- One of three planet gears in the last stage of a robot joint.
- Meshes with a 30-tooth sun and a fixed 90-tooth ring: module 0.4, 20° pressure angle, no profile shift. Its axis is 12 mm from the centre line; the sun's face is 5 mm wide.
- Turns on two ball bearings side by side, 9 mm outside, 5 mm wide together. Their outer rings may be touched outside 7.6 mm. Nothing else holds the gear along its axis.
- From the front face of the bearings: a wall 0.7 mm ahead, a pocket floor 5.5 mm behind; pocket 13.8 mm across. The sun's teeth begin level with that face.
- On the side away from the sun there is less room: from the same face, a fixed shoulder 0.2 mm ahead, with a 35.2 mm bore round the centre line, and the joint's large rear bearing 5.3 mm behind.
- Peak load: 111 N at each mesh, reversing; 291 rpm, greased.
- The joint's backlash is limited, so tooth play must be small.
- Needed: 4,500 a year.

The 12 mm centre distance with a 30-tooth sun fixes 30 teeth here too. At peak the contact against the sun is about 910 MPa over a 5 mm face, too much for soft steel. The gear is therefore 16MnCr5, turned, hobbed and case hardened. Each tooth is thinned by only 0.010 mm, to keep the play small.

The bearings are the gear's only hold, so their seat is ground after hardening to 8.986 mm, 0.014 mm under the bearings. A front lip, 0.4 mm thick with a 7.6 mm bore, stops the outer rings and sets the depth. It leaves 0.3 mm to the wall ahead, and as much to the bore of the fixed shoulder, inside which it passes. The teeth clear the shoulder's face by 0.2 mm and the large bearing behind by 0.3 mm. The lip is 10.6 mm outside, below the 11 mm tooth roots, so the hob runs out over it.

Between the seat and the tooth roots 1.0 mm of metal remains, two and a half modules.

The model, in FreeCAD:

```python
"""Output planet."""

import math
import FreeCAD as App
import Part
from FreeCAD import Vector

# open 684: a pair bears 450 N standing, twice a pin's load at peak torque
BEARING_OUTSIDE = 9
BEARING_WIDTH = 2.5
BEARING_OUTER_LAND = 7.6
EDGE = 0.2
LEAD = 0.3
PLANET_GRIP = 0.014
PRESSURE_ANGLE = 20
THINNING2 = 0.01
MODULE2 = 0.4
TEETH2 = 30
FACE2 = 2 * BEARING_WIDTH
PLANET_LIP = 0.4
PLANET_LIP_D = 10.6
PLANET_BORE = BEARING_OUTSIDE - PLANET_GRIP
PITCH_D = MODULE2 * TEETH2
TIP_D = MODULE2 * (TEETH2 + 2)
ROOT_D = MODULE2 * (TEETH2 - 2.5)


def polar(r, angle):
    return Vector(r * math.cos(math.radians(angle)), r * math.sin(math.radians(angle)), 0)


def chamfered(corners):
    """The points of an outline of (diameter, z) or (diameter, z, chamfer)."""
    points = []
    for k, (d, z, *size) in enumerate(corners):
        if not size:
            points.append((d, z))
            continue
        for other in (corners[k - 1], corners[(k + 1) % len(corners)]):
            share = size[0] / math.hypot((other[0] - d) / 2, other[1] - z)
            points.append((d + (other[0] - d) * share, z + (other[1] - z) * share))
    return points


def half_section(corners):
    """The face that is revolved into a round piece."""
    points = [Vector(d / 2, 0, z) for d, z in chamfered(corners)]
    return Part.Face(Part.makePolygon(points + points[:1]))


def flank(r):
    """The angle from the middle of a tooth gap to its involute flank, at radius r."""
    alpha = math.radians(PRESSURE_ANGLE)
    pressure = math.acos(min(1, PITCH_D / 2 * math.cos(alpha) / r))
    half = math.pi / 2 / TEETH2 + math.tan(alpha) - alpha - math.tan(pressure) + pressure
    return math.degrees(math.pi / TEETH2 - half + THINNING2 / PITCH_D)


def tooth_gaps():
    """All gaps of the wheel. On +X it has a tooth."""
    root, mouth = ROOT_D / 2, TIP_D / 2 + 0.03
    foot = PITCH_D / 2 * math.cos(math.radians(PRESSURE_ANGLE))
    edges = []
    for side in (1, -1):
        flank_points = [polar(r, side * flank(r)) for r in (foot, (foot + mouth) / 2, mouth)]
        edges.append(Part.Arc(*flank_points).toShape())
        edges.append(Part.LineSegment(polar(root, side * flank(foot)), flank_points[0]).toShape())
    for r in (root, mouth):
        edges.append(Part.Arc(polar(r, flank(r if r > foot else foot)), Vector(r, 0, 0),
                              polar(r, -flank(r if r > foot else foot))).toShape())
    gap = Part.Face(Part.Wire(Part.sortEdges(edges)[0])).extrude(Vector(0, 0, FACE2))
    return [gap.rotated(Vector(0, 0, 0), Vector(0, 0, 1), (k + 0.5) * 360 / TEETH2) for k in range(TEETH2)]


OUTPUT_PLANET = [(BEARING_OUTER_LAND, -PLANET_LIP), (PLANET_LIP_D, -PLANET_LIP), (PLANET_LIP_D, 0), (TIP_D, 0, EDGE), (TIP_D, FACE2, EDGE),
                 (PLANET_BORE, FACE2, LEAD), (PLANET_BORE, 0), (BEARING_OUTER_LAND, 0)]

planet = half_section(OUTPUT_PLANET).revolve(Vector(0, 0, 0), Vector(0, 0, 1), 360)
# turned by half a tooth, so that the seam falls in a gap
planet = planet.rotated(Vector(0, 0, 0), Vector(0, 0, 1), 180 / TEETH2)
planet = planet.cut(tooth_gaps())

result = planet
Part.show(result)
```
